- Locks a drive collar to a pump rod, and sets its height and angle exactly each time it is refitted. Datum: the rod's axis.
- Rod: 3.96 mm hard stainless with a radial dimple. The dimple is a 90 degree cone, 2.2 mm wide at the surface, running into a 1 mm pilot that ends 1 mm deep.
- Collar: bronze, 10 mm outside, 4 mm bore, with one radial M3 thread through its wall.
- Load: 60 N along the rod, reversing ten times a second.
- Room: 15 mm from the rod's axis.
- Fitted with an ordinary screwdriver. Water drops reach it.
- 300 a year.

To locate the collar, the screw must bottom in the dimple and nowhere else. I turn it from 303 stainless, which resists the drops, and give it a 90 degree point to match the dimple. The tip is cut back to 0.8 mm. It enters the pilot but stops 0.3 mm short of its bottom, so the cone seats on its flanks.

The length under the head is 5 mm. With the point home, the head stands 1.3 mm off the collar, so tightening always loads the point. The thread relief, 1.3 mm long and 2.3 mm across, falls in that gap. About 2.6 mm of full thread remains in the collar, five pitches.

On 45 degree flanks, 60 N along the rod pushes the screw outwards with about 60 N, little for M3. The load reverses, so thread-locker goes on. The 6 mm head has a 1 mm slot.

The part in CadQuery (millimetres):

```python
"""Collar screw. From the underside of its head; its point is a cone of 90 degrees."""

import cadquery as cq

M3 = 3
EDGE = 0.3
POINT_HEAD_D, POINT_HEAD_T, POINT_SLOT = 6, 1.8, 1  # the collar's screw
POINT_L, POINT_TIP_D, POINT_NECK_D, POINT_RELIEF = 5, 0.8, 2.3, 1.3

m, tip, neck, head = M3 / 2, POINT_TIP_D / 2, POINT_NECK_D / 2, POINT_HEAD_D / 2
screw = (
    cq.Workplane("XZ")
    .polyline([
        (0, -POINT_L),
        (tip, -POINT_L),
        (m, m - tip - POINT_L),
        (m, -POINT_RELIEF),
        (neck, -POINT_RELIEF),
        (neck, 0),
        (head, 0),
        (head, POINT_HEAD_T - EDGE),
        (head - EDGE, POINT_HEAD_T),
        (0, POINT_HEAD_T),
    ])
    .close()
    .revolve(360, (0, 0, 0), (0, 1, 0))
    .faces(">Z")
    .workplane()
    .rect(POINT_SLOT, 2 * POINT_HEAD_D)
    .cutBlind(-POINT_HEAD_T / 2)
)

result = screw
```
